A hose reel's latch has a zinc-plated mild steel pawl (S235) that swings beside a sheet-steel arm. I need the piece it swings on. Datum: the arm's inner face; the sheet is 2.5 mm thick.

An M8 stud, pressed into the arm, stands 37.5 mm out. The pawl is 5 mm thick with a 13.2 mm bore, and must run from 16 to 21 mm from the arm. A 16 mm washer and a lock nut close the stack, and the pawl has to stay free when that nut is tight.

With the latch holding, the pawl pushes sideways with 270 N. If the user lets go of the hose, the spool drops on to it with up to 5.6 J, and the arm's sheet mustn't be dented by that. It gets weather and little or no oil. 4,000 a year.

The push comes 18.5 mm from the sheet, so it also tries to tip the bush with 270 x 18.5 = 5 N m. That, and the blow when the hose is let go, are why it has a wide foot: 30 mm in diameter and 3 mm thick, running by a cone into an 18 mm body. The load enters the thin arm over a broad ring, not at the edge of the stud. How much the sheet settles under repeated drops has to be tested.

A shoulder at 15.8 mm stands the pawl off the arm. Beyond it a 13 mm pin is 5.4 mm long, so the nut clamps the washer on the bush and leaves the pawl 0.4 mm of end play. Pressure in the bore is 270 / (13 x 5) = 4 MPa.

C360 brass runs against the pawl's zinc-plated mild steel with little oil at this low pressure, and doesn't rust. The bush is turned and drilled 8.4 mm for the stud, parted from the bar, and faced on its foot.

The model, in FreeCAD:

```python
"""Pawl bush. Stands the pawl off the arm. Its wide foot spreads the blow over the sheet when the hose is let go and the spool drops on to the pawl."""

import FreeCAD as App
import Part
from FreeCAD import Vector

M8_HOLE = 8.4
FRAME_Y = 100
PED_T = 3
ARM_T = 2.5
RATCHET_Y = 73.5
RATCHET_T = 5
BUSH_D = 18
BUSH_PIN_D = 13
BUSH_PLAY = 0.4
BUSH_FOOT_D, BUSH_FOOT_T, BUSH_CONE_H = 30, 3, 6
INNER_Y = FRAME_Y - PED_T


def turned(profile):
    """A solid of revolution about z from (diameter, z) corners."""
    points = [Vector(d / 2, 0, z) for d, z in profile]
    face = Part.Face(Part.makePolygon(points + points[:1]))
    return face.revolve(Vector(0, 0, 0), Vector(0, 0, 1), 360)


BUSH_SHOULDER = INNER_Y - ARM_T - RATCHET_Y - RATCHET_T - BUSH_PLAY / 2
BUSH_L = BUSH_SHOULDER + RATCHET_T + BUSH_PLAY

foot = [(M8_HOLE, 0), (BUSH_FOOT_D, 0), (BUSH_FOOT_D, BUSH_FOOT_T), (BUSH_D, BUSH_FOOT_T + BUSH_CONE_H)]

result = turned(foot + [(BUSH_D, BUSH_SHOULDER), (BUSH_PIN_D, BUSH_SHOULDER), (BUSH_PIN_D, BUSH_L), (M8_HOLE, BUSH_L)])
Part.show(result)
```
